Three cables leave a robot's cast body for one motor through an opening with raw cast edges. This part fills the opening and holds the cables off those edges.

- Opening: 28 mm wide, 60 high, corners R10, through a 10 mm wall.
- Cables, from the opening's centre (across, up): 8 mm at (−2, −16), 6 mm at (−2, 2), 4.5 mm at (−2, 16).
- The cables do not move in service, and carry plugs wider than themselves.
- The part must stay in place without fasteners, and go in by hand.
- Dry indoor air; 450 a year.

The part has to grip both the wall and the cables, and carries no load but its share of the cables' pull, which is slight, as they do not move. Closed-cell foam does both by its own spring, and a flat shape can be cut straight from sheet.

The outline is 31 × 63 mm, 1.5 mm over the opening on every side, with corners of R11.5 to match. That squeeze holds it in the wall. At 6 mm thick it lies wholly within the 10 mm wall. The three holes have the cables' own diameters, so the squeezed foam closes on them. A knife slit from each hole to the edge lets a cable in sideways, since its plug would not pass the hole. The slits take no material away.

The part in FreeCAD (millimetres):

```python
"""Cable grommet. x across, y up; the opening's centre is at (72, 16)."""

import FreeCAD as App
import Part
from FreeCAD import Vector

CABLE_WAY_T, CABLE_WAY_Z, CABLE_WAY_CORNER = (58, 86), (-14, 46), 10  # the opening: its limits across and up, and its corners' radius
GROMMET_T, GROMMET_SQUEEZE, CABLE_T = 6, 1.5, 69  # foam that holds the three cables off the cast edges
POWER_D = 8
ENCODER_D = 6
BRAKE_LEAD_D = 4.5
ENCODER_LEAD_Y = 18
BRAKE_PLUG_Y = 32
MOTOR_LEADS = ((0, POWER_D), (ENCODER_LEAD_Y, ENCODER_D), (BRAKE_PLUG_Y, BRAKE_LEAD_D))
GROMMET_HOLES = [(CABLE_T + 1, y, d) for y, d in MOTOR_LEADS]
GROMMET_BOX = (CABLE_WAY_T[0] - GROMMET_SQUEEZE, CABLE_WAY_Z[0] - GROMMET_SQUEEZE, CABLE_WAY_T[1] + GROMMET_SQUEEZE, CABLE_WAY_Z[1] + GROMMET_SQUEEZE)

x0, y0, x1, y1 = GROMMET_BOX
grommet = Part.makeBox(x1 - x0, y1 - y0, GROMMET_T, Vector(x0, y0, 0))
corners = [e for e in grommet.Edges if e.BoundBox.ZLength > GROMMET_T / 2]
grommet = grommet.makeFillet(CABLE_WAY_CORNER + GROMMET_SQUEEZE, corners)
for x, y, d in GROMMET_HOLES:  # a knife slit opens each hole to the edge; it has no width and is left off
    grommet = grommet.cut(Part.makeCylinder(d / 2, GROMMET_T, Vector(x, y, 0)))

result = grommet
Part.show(result)
```
